The last gear of a toy spider's drive turns a wheel's axle and also works the lever that flaps the legs. Distances run along the axle from the face of its inner bearing post.

- Axle: knurled end 1.5 mm across, with a shoulder at 3.1 mm that the gear is fitted up to.
- Driving pinion: PA6, 9 teeth, module 0.3, 20°, shift +0.4, on 5.4 mm centres, reaching from 0.4 to 3.8 mm. Ratio 3:1.
- Lever: 1.1 mm thick, its middle at 1.0 mm, resting on this piece from above. Its level underside must lie 1.5 mm above the axle's centre at the lowest and 2.5 mm at the highest, once a turn. It must not catch the teeth.
- Up to 660 rpm, both ways; 6 mN·m at stall.
- The post's face is a thrust face, and teeth must not rub on it.
- 400,000 needed yearly.

Gear and cam turn together, so they are one acetal moulding, which slides well on the PA6 pinion. It is pressed on the knurl with a 1.45 mm bore.

The lever's two heights are the cam: radii of 1.5 and 2.5 mm give a 4 mm disc set 0.5 mm off centre. On its thin side that still leaves 0.8 mm round the bore.

The ratio gives 27 teeth, shifted in by 0.4 to suit the pinion. They sit at the shoulder end with a face of 1.1 mm. At stall a tooth carries 6 / 4.05 = 1.5 N. At its tip, 0.675 mm above a root 0.417 mm thick, that makes 6 × 1.5 × 0.675 / (1.1 × 0.417²) = 32 MPa, about half of what acetal yields at.

Between cam and teeth stands a shield, 6.4 mm across and 0.25 thick, which keeps the lever off the teeth. A smooth hub 2.6 mm across and 0.2 long meets the post. The gate's stub is sunk in a dimple in the outer face.

The model, in build123d:

```python
"""Output gear. z runs outward along the axle from the hub's face, which lies 0.2 mm off the post's face; the cam's high side is on +x."""

import functools
import math
from build123d import *

SIDES = (1, -1)  # the two flanks of a tooth
UP, DOWN = (Align.CENTER, Align.CENTER, Align.MIN), (Align.CENTER, Align.CENTER, Align.MAX)
DRAFT = 0.6  # degrees, on the gate's dimple
PLAY = 0.1  # from the toy's centre line to the axle's end; also the bore's lead-in
END_PLAY = 0.2  # beside what turns
MODULE, PINION_TEETH, GEAR_TEETH, SHIFT, BACKLASH, PRESSURE_ANGLE = 0.3, 9, 27, 0.4, 0.06, 20
GEAR_FACE = 1.1
SPIGOT = 0.2
AXLE_D = 1.5
AXLE_END = 4
PRESS = 0.05
ECCENTRIC_D, THROW, OUTPUT_HUB_D, SHIELD_D, SHIELD = 4, 0.5, 2.6, 6.4, 0.25  # the shield keeps the lever off the teeth
DIMPLE_D = 1.4
DIMPLE = 0.3
OUTPUT_GATE_R = 2
MIDDLE_POST = 1  # half the thickness of the inner bearing post, which stands on the toy's centre line
SECOND_X = MIDDLE_POST + END_PLAY  # this gear's inner end, from the toy's centre line
OUTPUT_LENGTH = PLAY + AXLE_END - SECOND_X


def taper(foot, tip):
    return abs(tip - foot) * math.tan(math.radians(DRAFT))


def boss(at, d, foot, tip):
    """A drafted post or hole, d across at its tip."""
    with BuildPart() as post:
        with Locations(Plane((*at, foot), z_dir=(0, 0, tip - foot))):
            Cone(d / 2 + taper(foot, tip), d / 2, abs(tip - foot), align=(Align.CENTER, Align.CENTER, Align.MIN))
    return post.part


@functools.cache
def gear_outline(teeth):
    """Involute teeth, one of them on +x. Pinions are shifted out against undercut and topped; their gears are shifted in."""
    shift, addendum = (SHIFT, 0.9) if teeth == PINION_TEETH else (-SHIFT, 1)
    alpha, pitch = math.radians(PRESSURE_ANGLE), MODULE * teeth / 2
    base, root, tip = pitch * math.cos(alpha), pitch + MODULE * (shift - 1.25), pitch + MODULE * (shift + addendum)
    thick = MODULE * (math.pi / 2 + 2 * shift * math.tan(alpha)) - BACKLASH / 2

    def flank(r, tooth, hand):
        roll = math.acos(min(base / r, 1))
        angle = 2 * math.pi * tooth / teeth + hand * (thick / (2 * pitch) + math.tan(alpha) - alpha - math.tan(roll) + roll)
        return r * math.cos(angle), r * math.sin(angle)

    with BuildSketch() as outline:
        with BuildLine():
            for tooth in range(teeth):
                for hand in SIDES:
                    Line(flank(root, tooth, hand), flank(base, tooth, hand))
                    ThreePointArc(*(flank(r, tooth, hand) for r in (base, (base + tip) / 2, tip)))
                Line(flank(tip, tooth, -1), flank(tip, tooth, 1))
                Line(flank(root, tooth, 1), flank(root, tooth + 1, -1))
        make_face()
    return outline.sketch


def dimple(r, face):
    """The pocket for a gear's gate, r off its axis."""
    return boss((r, 0), DIMPLE_D, face + PLAY, face - DIMPLE)


disc = OUTPUT_LENGTH - GEAR_FACE
with BuildPart() as gear:
    Cylinder(OUTPUT_HUB_D / 2, SPIGOT, align=UP)
    with Locations((THROW, 0, SPIGOT)):
        Cylinder(ECCENTRIC_D / 2, disc - SPIGOT, align=UP)
    with Locations((0, 0, disc)):
        Cylinder(SHIELD_D / 2, SHIELD, align=DOWN)
    extrude(Pos(0, 0, disc) * gear_outline(GEAR_TEETH), amount=GEAR_FACE)
    with Locations((0, 0, OUTPUT_LENGTH)):
        CounterSinkHole((AXLE_D - PRESS) / 2, (AXLE_D - PRESS) / 2 + PLAY, counter_sink_angle=90)
    add(dimple(OUTPUT_GATE_R, OUTPUT_LENGTH), mode=Mode.SUBTRACT)

result = gear.part
```
